- Catches glue that drips from two metering pumps and their relief valves. The fitter lifts it out to clean it.
- Datum: the cabinet floor, and the face on which the pumps are mounted.
- Pumps: their lowest point is 23 mm above the floor. Pumps and relief valves reach 122 mm behind the mounting face.
- The pump brackets' feet end at the mounting face; the rear wall is 213 mm behind it.
- The pumps' packed glands stand up to 36 mm in front of the mounting face, over the brackets' feet. Each bracket is 80 mm wide, with 120 mm clear between its uprights.
- Seen from the front, pumps and relief valves reach from 116 mm left of the hatch's middle to 164 mm right of it.
- Way in: a hatch in the rear wall, 306 mm wide and 260 high, its sill 30 mm above the floor.
- Two flat end pieces, each 1.5 mm thick, are made separately and close the ends.
- Exposed to epoxy resin, amine hardener and solvent.
- 60 a year.

The hatch sets the length. The channel is 297 mm long, and with its two ends it measures 300, so it passes the 306 mm opening with 3 mm a side. It stands 20 mm to the right of the hatch's middle, so that its inside, from 128 mm left to 168 mm right, lies under both pumps and their relief valves. The fitter slides it back to the middle before drawing it out.

Across, it is 160 mm wide. Placed 10 mm behind the mounting face, it runs to 170 mm, well past the relief valves at 122. The sides are 14 mm high, 9 under the lowest pump, so the tray can be tilted over the hatch's sill and drawn out with the pumps in place. It holds about 0.58 litre to the brim: 297 x 157 x 12.5 mm.

The tray can't catch what weeps from the packed glands, up to 36 mm in front of the mounting face: the brackets stand in the way, and without a dish there that glue runs over their feet on to the floor. The brackets' designer is therefore asked for a loose dish under each gland, a separate piece of the same sheet as the tray, 100 mm from front to back, 76 across and 12 high, with tight corners. It stands on the heads of the bracket's four screws, pushed back against the pump's upright, and so reaches from 5 to 105 mm in front of the mounting face. It holds about 0.07 litre: 73 x 97 x 10.5 mm. Once the tray is out, the fitter slides each dish sideways into the 90 mm between the brackets and draws it out through the hatch.

The tray is 1.5 mm 304, which stands up to amine and solvent where paint would lift. Two bends make the channel, and the ends are seam-welded on. Four folded sides would leave corners to seal; here each weld is one plain run.

The model, in build123d:

```python
"""Drip tray. A channel; its ends are seam-welded on.

From the middle of its underside, which lies on the floor 90 mm behind the pumps' mounting face; x runs along the tray, y to the rear.
"""

from build123d import *

SKIN = 1.5
DRIP_TRAY = (297, 160, 14)


def rounded(*corners):
    """An outline through (x, y) or (x, y, radius) corners."""
    with BuildSketch() as outline:
        Polygon(*[c[:2] for c in corners], align=None)
        for corner in corners:
            if len(corner) == 3:
                fillet(outline.vertices().sort_by_distance((*corner[:2], 0))[0], corner[2])
    return outline.sketch


def folded(t, *line):
    """The section of a sheet that lies to the left of the line; inside radii equal its thickness."""
    points = [Vector(p) for p in line]
    normals = [(b - a).normalized().rotate(Axis.Z, 90) for a, b in zip(points, points[1:])]
    near, far = [], []
    for p, m, n in zip(points, normals[:1] + normals, normals + normals[-1:]):
        q, turn = p + (m + n) * (t / (1 + m.dot(n))), m.cross(n).Z
        near.append((p.X, p.Y, 2 * t if turn > 0 else t) if turn else (p.X, p.Y))
        far.append((q.X, q.Y, t if turn > 0 else 2 * t) if turn else (q.X, q.Y))
    return rounded(*near, *far[::-1])


length, w, h = DRIP_TRAY
with BuildPart() as channel:
    with BuildSketch(Plane.YZ):
        add(folded(SKIN, (-w / 2, h), (-w / 2, 0), (w / 2, 0), (w / 2, h)))
    extrude(amount=length / 2, both=True)

result = channel.part
```
